The head closes a small table robot and carries its electronics. Datum: robot centre at table level, y rearward, z up.

- Chassis opening 62.8 x 75.8, rim at z 44. Four pillars end at z 42.6, with a bay from y -14.8 to 16.8 between them. The battery in it tops out at z 38 and must stay down.
- Chassis ridges 13 wide, at x ±21.2 in front and x 0 behind, reach in to y ±36.9 at z 38.8. The end walls can spring.
- Ranger: two Ø16 x 12 cans, 26 apart, on a 45 x 20 x 1.6 board whose back is at y -30.6.
- Circuit board: 52 wide, y -30.6 to 33.8, 2 mm screws at x ±22, y -14 and 29. Rearward USB at x 6, 16.2 below its top; cable moulding 10.6 x 8.5.
- Switch: M12 bush, 14 mm nut.

Top below z 95. It takes 50 N downward, opens without tools, and lifts the 2.7 N robot. We need 100 a year.

The head is a PLA shell with 1.6 mm walls, printed roof down so that the collars, bosses and bands grow from the roof or walls. It is 62.4 x 75.4 mm, 0.2 mm clear of the opening on each side, and its top is at 85.2 mm.

The 50 N goes into the pillars through the lower edge. Four legs fit between the pillars with 0.2 mm of play, take the forward push on switch and cable, and stop 0.3 mm above the battery.

Three short tabs, 2.4 mm thick at the root, snap 0.6 mm under the ridges. Their barbs have 45° backs, so the head pulls off by hand; the walls do the springing.

The eye holes are 16.5 mm for the 16 mm cans. Collars behind them stop the ranger's board, and the circuit board's edge closes it in from behind. The USB opening is 13 x 10 mm.

CAD program (FreeCAD, mm):

```python
"""Head."""

import math
import FreeCAD as App
import Part
from FreeCAD import Vector

FIT = 0.2  # a side, between a print and what is pushed into it
ROOM = 0.3  # a side, round a bought unit that drops in
LEAD_IN = 0.4
BODY_W, BODY_L = 66, 79
BODY_Z, RIM_Z = 6, 44
BODY_WALL, FLOOR_T = 1.6, 2
FLOOR_Z = BODY_Z + FLOOR_T
SIDE_X, END_Y = BODY_W / 2 - BODY_WALL, BODY_L / 2 - BODY_WALL  # inside faces
SEAT_Z = 42.6
HEAD_W, HEAD_L = 2 * (SIDE_X - FIT), 2 * (END_Y - FIT)
HEAD_TOP, HEAD_CORNER, HEAD_CHAMFER = 85.2, 5.2, 4.4
HEAD_WALL = 1.6
CHIN_Z, STEP_H, STEP_DEPTH = RIM_Z + 0.4, 3.6, 1.2
EYE_X, EYE_Z, EYE_HOLE = 13, 70.4, 16.5
EYE_COLLAR, EYE_RIB = 19.7, 8
TAB_X, TAB_W = 21.2, 8.8
TAB_ROOT, TAB_TIP = 2.4, 1.5  # thickness
TAB_GUSSET = 1
TAB_Y = HEAD_L / 2 - STEP_DEPTH  # outer face
TAB_BACK = TAB_Y - TAB_ROOT
TABS = [(-TAB_X, -1), (TAB_X, -1), (0, 1)]  # x and end
BARB_Z, BARB, BARB_LAND, BARB_NOSE, BARB_BACK = 38, 1, 0.4, 2.8, 1
BAND_TOP = {-1: 49.4, 1: 63}  # front and rear
LEG_X, LEG_W, LEG_ROOT = 26.5, 8, 3  # they key the head between the pillars and hold the battery down
USB_OPENING = (13, 10, 1.5)  # passes the largest mini-B overmould, 10.6 x 8.5
PILOT_D = 1.6
HOLDER_W = 31
HOLDER_H = 30
HOLDER_Y = 1
HOLDER_TOP = FLOOR_Z + HOLDER_H
BAY_LEAD_IN = 1
BAY_L = HOLDER_W + 2 * ROOM  # between the pillars
CAN_L = 12
CAN_OUT = 6.5
PCB_T = 1.6
RANGER_Y = -HEAD_L / 2 - CAN_OUT + CAN_L  # the board's front
BOARD_Z = 76.6  # its bare side
BOARD_HOLES = [(x, y) for x in (-22, 22) for y in (-14, 29)]
BOARD_BOSS_D = 5.4
BOARD_SCREW_L = 8
NANO_AT = (-6, 11)
STRIP_H, SPACER_H = 8.5, 2.5
USB_SIZE = (7.7, 9.2, 4)  # mini-B
SWITCH_X, SWITCH_Z, SWITCH_HOLE = -12, 54, 12.2


def polygon(points):
    return Part.Face(Part.makePolygon(points + points[:1]))


def octagon(width, length, corner):
    x, y = width / 2, length / 2
    return polygon([
        Vector(x, corner - y, 0), Vector(x, y - corner, 0),
        Vector(x - corner, y, 0), Vector(corner - x, y, 0),
        Vector(-x, y - corner, 0), Vector(-x, corner - y, 0),
        Vector(corner - x, -y, 0), Vector(x - corner, -y, 0),
    ])


def inner_chamfer(outer, wall):
    """The chamfer inside a wall of even thickness."""
    return outer - wall * (2 - math.sqrt(2))


def row(count, pitch):
    return [(k - (count - 1) / 2) * pitch for k in range(count)]


def end_prism(x, end, width, points):
    """A section along the robot, width wide about x: its points are (distance toward that end, height)."""
    face = polygon([Vector(x - width / 2, end * y, z) for y, z in points])
    return face.extrude(Vector(width, 0, 0))


def head_block(wall):
    """The head's outside, or with a wall its room: upright and top chamfers meet in a point."""
    width, length, top = HEAD_W - 2 * wall, HEAD_L - 2 * wall, HEAD_TOP - wall
    block = Part.makeBox(width, length, top - SEAT_Z, Vector(-width / 2, -length / 2, SEAT_Z))
    top_edges = [e for e in block.Edges if abs(e.CenterOfMass.z - top) < 1e-4]
    block = block.makeChamfer(inner_chamfer(HEAD_CHAMFER, wall), top_edges)
    outline = octagon(width, length, inner_chamfer(HEAD_CORNER, wall))
    return block.common(outline.extrude(Vector(0, 0, top)))


def countersunk_hole(radius, depth, at, direction):
    """A hole from a point on the surface, with a 45 degree lead-in."""
    lead_in = Part.makeCone(radius + LEAD_IN, radius, LEAD_IN, at, direction)
    hole = Part.makeCylinder(radius, depth - LEAD_IN, at + direction * LEAD_IN, direction)
    return lead_in.fuse(hole)


face_y, inside_y = -HEAD_L / 2, HEAD_L / 2 - HEAD_WALL
head = head_block(0).cut(head_block(HEAD_WALL))

# Bands inside both ends carry the tabs, and the rear one the switch
inside = []
for end, top in BAND_TOP.items():
    inside.append(end_prism(0, end, HEAD_W, [
        (TAB_BACK, SEAT_Z), (inside_y, SEAT_Z), (inside_y, top + inside_y - TAB_BACK), (TAB_BACK, top)]))

# Collars behind the eyes, each on a rib from the roof; the ranger's board stops on them
collar_l = RANGER_Y + inside_y
for x in (-EYE_X, EYE_X):
    inside.append(Part.makeCylinder(EYE_COLLAR / 2, collar_l, Vector(x, -inside_y, EYE_Z), Vector(0, 1, 0)))
    inside.append(Part.makeBox(EYE_RIB, collar_l, HEAD_TOP - HEAD_WALL - EYE_Z,
                               Vector(x - EYE_RIB / 2, -inside_y, EYE_Z)))
head = head.multiFuse(inside).removeSplitter()
head = head.common(head_block(0)).removeSplitter()

# Two legs on each side wall fit between the pillars: they take a push on the button or the USB plug, and shut the battery in
wall_x, foot = HEAD_W / 2 - HEAD_WALL, HOLDER_TOP + ROOM
leg_points = [(LEG_X, foot), (HEAD_W / 2 - BAY_LEAD_IN, foot), (HEAD_W / 2, foot + BAY_LEAD_IN), (HEAD_W / 2, SEAT_Z),
              (wall_x, SEAT_Z + LEG_ROOT + wall_x - LEG_X), (LEG_X, SEAT_Z + LEG_ROOT)]
legs = []
for y in row(2, BAY_L - 2 * FIT - LEG_W):
    for side in (-1, 1):
        face = polygon([Vector(side * px, HOLDER_Y + y - LEG_W / 2, pz) for px, pz in leg_points])
        legs.append(face.extrude(Vector(0, LEG_W, 0)))
head = head.multiFuse(legs).removeSplitter()

# The face ends above the rim, with a step along its lower edge
chin_l = HEAD_CORNER + HEAD_WALL
head = head.cut(Part.makeBox(HEAD_W, 2 * chin_l, STEP_H, Vector(-HEAD_W / 2, face_y - chin_l, CHIN_Z - STEP_H)))
head = head.cut(Part.makeBox(HEAD_W, 2 * STEP_DEPTH, STEP_H, Vector(-HEAD_W / 2, face_y - STEP_DEPTH, CHIN_Z)))

# Short snap tabs, 27 degrees to go on and 45 to come off. Tipped forward, the head clicks free at the rear and the front barbs swing out
tabs = []
for x, end in TABS:
    tabs.append(end_prism(x, end, TAB_W, [
        (TAB_Y - TAB_TIP, BARB_Z - BARB_NOSE), (TAB_Y - FIT, BARB_Z - BARB_NOSE),
        (TAB_Y + BARB, BARB_Z - BARB_LAND), (TAB_Y + BARB, BARB_Z),
        (TAB_Y, BARB_Z + BARB_BACK), (TAB_Y, CHIN_Z), (TAB_BACK, CHIN_Z), (TAB_BACK, SEAT_Z)]))
head = head.multiFuse(tabs).removeSplitter()

# A gusset at the root of the rear tab
x, end = TABS[-1]
gusset = end_prism(x, end, TAB_W, [(TAB_Y, SEAT_Z - TAB_GUSSET), (TAB_Y + TAB_GUSSET, SEAT_Z), (TAB_Y, SEAT_Z)])
head = head.fuse(gusset).removeSplitter()

# Eye holes for the HC-SR04's cans
for x in (-EYE_X, EYE_X):
    head = head.cut(countersunk_hole(EYE_HOLE / 2, CAN_L, Vector(x, RANGER_Y, EYE_Z), Vector(0, -1, 0)))

# Bosses for the carrier board
bosses = [Part.makeCylinder(BOARD_BOSS_D / 2, HEAD_TOP - HEAD_WALL - BOARD_Z, Vector(x, y, BOARD_Z))
          for x, y in BOARD_HOLES]
head = head.multiFuse(bosses).removeSplitter()
for x, y in BOARD_HOLES:
    head = head.cut(countersunk_hole(PILOT_D / 2, BOARD_SCREW_L - PCB_T + 1, Vector(x, y, BOARD_Z), Vector(0, 0, 1)))

# USB opening and the switch's hole in the rear wall
usb_z = BOARD_Z - 2 * PCB_T - STRIP_H - SPACER_H - USB_SIZE[2] / 2
rear_t = HEAD_L / 2 - TAB_BACK
usb_face = octagon(*USB_OPENING)
usb_face.rotate(Vector(0, 0, 0), Vector(1, 0, 0), 90)
usb_face.translate(Vector(-NANO_AT[0], TAB_BACK, usb_z))
head = head.cut(usb_face.extrude(Vector(0, rear_t, 0)))
head = head.cut(Part.makeCylinder(SWITCH_HOLE / 2, rear_t, Vector(SWITCH_X, TAB_BACK, SWITCH_Z), Vector(0, 1, 0)))

result = head.removeSplitter()
Part.show(result)
```
